Halfway along a servo's gear train, a brass wheel and this pinion turn as one on a hardened 1.33 mm shaft. Measure up from the shaft's collar, on which they bear. The brass wheel has a 2.0 mm bore and must sit from 1.3 to 2.3 mm. The pinion drives a second wheel, 6.0 mm away, with 32 teeth of module 0.3, 20° pressure angle and a profile shift of -0.5, lying from 2.7 to 4.0 mm. A washer and the next gear leave 4.2 mm of height in all. Torque is 15 mN m at stall and the free speed is 1,200 rpm, in grease. Yearly need: 100,000.

The distance gives 2 x 6.0 / 0.3 - 32 = 8 teeth, shifted outward by 0.5 against undercut and topped to 3.2 mm so that the tips keep a land. Over a 1.35 mm bore only 0.30 mm of metal is left under the roots, and each tooth works four times as often as one on the driven wheel. That calls for steel; 42CrMo4 at about 30 HRC can still be hobbed and needs no hardening afterwards.

The teeth are 1.8 mm long and cover the driven wheel's 1.3 mm. Below them a 2.3 mm spigot, 2.015 mm across its knurl, presses through the brass wheel until the wheel meets the ends of the teeth. The spigot's lower 1.3 mm is the spacer down to the collar. A 0.2 mm tapered lead starts the press. The bore is reamed after pressing, which may close it, and runs with 0.02 mm of play.

The part in CadQuery (millimetres):

```python
"""Pinion B."""

import math
import cadquery as cq

stage_3 = (8, 32)
module = 0.3
pressure_angle = 20
shift = 0.5  # pinions outward, wheels inward
topping = 0.1  # off the pinions' diameter, for a tip land
backlash = 0.025  # off each gear
shaft_bore = 1.35  # in gear B
interference = 0.015  # of knurled seats; the knurl's fine crests bite into the brass and are drawn plain
edge_break = 0.1
spigot_lead = 0.2
gear_b = (2, 2.3, 1, 1.8, shaft_bore)


def polar(r, angle):
    return r * math.cos(angle), r * math.sin(angle)


def tip_d(teeth, x):
    return module * (teeth + 2 + 2 * x) - topping * (x > 0)


def toothed(workplane, teeth, x):
    """Involute outline with profile shift x; one tooth stands on +x."""
    alpha = math.radians(pressure_angle)
    pitch_r = module * teeth / 2
    base_r, tip_r = pitch_r * math.cos(alpha), tip_d(teeth, x) / 2
    root_r = pitch_r - (1.25 - x) * module
    involute = lambda a: math.tan(a) - a
    at_pitch = (module * (math.pi / 2 + 2 * x * math.tan(alpha)) - backlash) / (2 * pitch_r)
    half = lambda r: at_pitch + involute(alpha) - involute(math.acos(min(base_r / r, 1)))
    foot_r = root_r + (0.4 - 0.2 * x) * module  # where the flank runs into the root's round
    radii = [foot_r + (tip_r - foot_r) * k / 5 for k in range(6)]
    step = 2 * math.pi / teeth
    outline = workplane.moveTo(*polar(foot_r, -half(foot_r)))
    for k in range(teeth):
        rising = [polar(r, k * step - half(r)) for r in radii]
        falling = [polar(r, k * step + half(r)) for r in reversed(radii)]
        outline = (
            outline.spline(rising[1:], includeCurrent=True)
            .threePointArc(polar(tip_r, k * step), falling[0])
            .spline(falling[1:], includeCurrent=True)
            .threePointArc(polar(root_r, (k + 0.5) * step), polar(foot_r, (k + 1) * step - half(foot_r)))
        )
    return outline.close()


def turned(points):
    """Half section through (radius, z), revolved about z."""
    return cq.Workplane("XZ").polyline(points).close().revolve(360, (0, 0), (0, 1))


stage = stage_3
gear = gear_b

spigot_d, spigot_length, _, face, bore = gear
r = (spigot_d + interference) / 2
spigot = turned([(0, 0), (r - edge_break, 0), (r, spigot_lead), (r, spigot_length), (0, spigot_length)])
teeth = toothed(cq.Workplane("XY", origin=(0, 0, spigot_length)), stage[0], shift).extrude(face)

result = (
    spigot.union(teeth)
    .faces("<Z")
    .workplane(origin=(0, 0, 0))
    .cskHole(bore, bore + 2 * edge_break, 90)
)
```
